In the track of a small snow vehicle, centre pads 22 mm wide are joined at both edges by short links, and this is that link. It holds two 1.75 mm nylon pins 7.4 mm apart so that they do not turn in it, while they turn freely in the pads. In eight of the vehicle's 116 links one of the two is instead a 1.7 mm steel closing pin without heads, which slips through the link on the track's inner edge and bites with a 1.77 mm knurl into the bore of the outer one. The link keeps 0.3 mm from the pad's side and ends at the track's edge, 19 mm from the middle, with the pins' 2.2 mm upset heads below its surface. A six-toothed sprocket pushes on it, with round seats of 3.7 mm radius for its ends and a crown of 7.8 mm radius between them; a stalled motor pulls each link with 15 N, in wet snow down to -10 °C. The yearly need is 1,160.

The sprocket's seats set the outline: ends of 3.5 mm radius leave 0.2 mm of play, and a waist of 8 mm radius clears the crown between them. The waist is still 5.8 mm high at its thinnest.

The link is 7.7 mm wide and printed solid in PETG with its pin axes upright, so the track's pull runs along the layers. Beside a pin the section is (7 - 1.75) x 7.7 = 40 mm², and 15 N gives 0.4 MPa. Strength is no issue; the grip on the pins is.

Printed holes vary too much to grip, so both are drilled to 1.75 mm. That is not enough for the closing pin's knurl as drawn: it has 0.02 mm of press, and a drill this small can cut 0.05 mm over size, which leaves the knurl 0.03 mm loose and lets the headless pin creep out and open the track. The knurl must grow from 1.77 to 1.85 mm, for 0.05 to 0.1 mm of press; the link stays as it is. The bore is also only size for size with the filament, which itself varies by some 0.05 mm. The nylon pins are held by the upsetting, which swells their ends in the bores. A 0.4 mm lead-in on the pad's side helps the pin to enter. On the outside, a 2.4 mm mouth 1 mm deep takes the upset head. Even at 1,160 a year, printing avoids a mould.

The model, in FreeCAD:

```python
"""Track connector. Its outer face is at z = CONNECTOR_W."""

import math
import FreeCAD as App
import Part
from FreeCAD import Vector

LEAD_IN = 0.4
CONNECTOR_PITCH = 7.4
TRACK_W = 38
PAD_W = 22
LINK_PLAY = 0.3
LINK_R = 3.5
WAIST_R = 8
CONNECTOR_W = (TRACK_W - PAD_W) / 2 - LINK_PLAY
PIN_D = 1.75
PIN_MOUTH_D = 2.4
PIN_SUNK = 1


def turned(profile):
    """Revolves a list of (radius, z) about Z."""
    points = [Vector(radius, 0, z) for radius, z in profile]
    face = Part.Face(Part.makePolygon(points + points[:1]))
    return face.revolve(Vector(0, 0, 0), Vector(0, 0, 1), 360)


WAIST_Y = math.sqrt((LINK_R + WAIST_R) ** 2 - (CONNECTOR_PITCH / 2) ** 2)  # the centre of a connector's waist

x, share = CONNECTOR_PITCH / 2, LINK_R / (LINK_R + WAIST_R)
u, v = x * (1 - share), WAIST_Y * share
edges = []
for way in (1, -1):
    edges.append(Part.Arc(Vector(way * u, -way * v, 0), Vector(way * (x + LINK_R), 0, 0), Vector(way * u, way * v, 0)).toShape())
    edges.append(Part.Arc(Vector(way * u, way * v, 0), Vector(0, way * (WAIST_Y - WAIST_R), 0), Vector(-way * u, way * v, 0)).toShape())
connector = Part.Face(Part.Wire(edges)).extrude(Vector(0, 0, CONNECTOR_W))
connector = connector.makeChamfer(LEAD_IN, [e for e in connector.Edges if e.BoundBox.ZLength < 0.01])

r, mouth, seat = PIN_D / 2, PIN_MOUTH_D / 2, CONNECTOR_W - PIN_SUNK
pin_hole = turned([(0, 0), (r + LEAD_IN, 0), (r, LEAD_IN), (r, seat - mouth + r), (mouth, seat), (mouth, CONNECTOR_W), (0, CONNECTOR_W)])
for way in (1, -1):
    connector = connector.cut(pin_hole.translated(Vector(way * x, 0, 0)))

result = connector
Part.show(result)
```
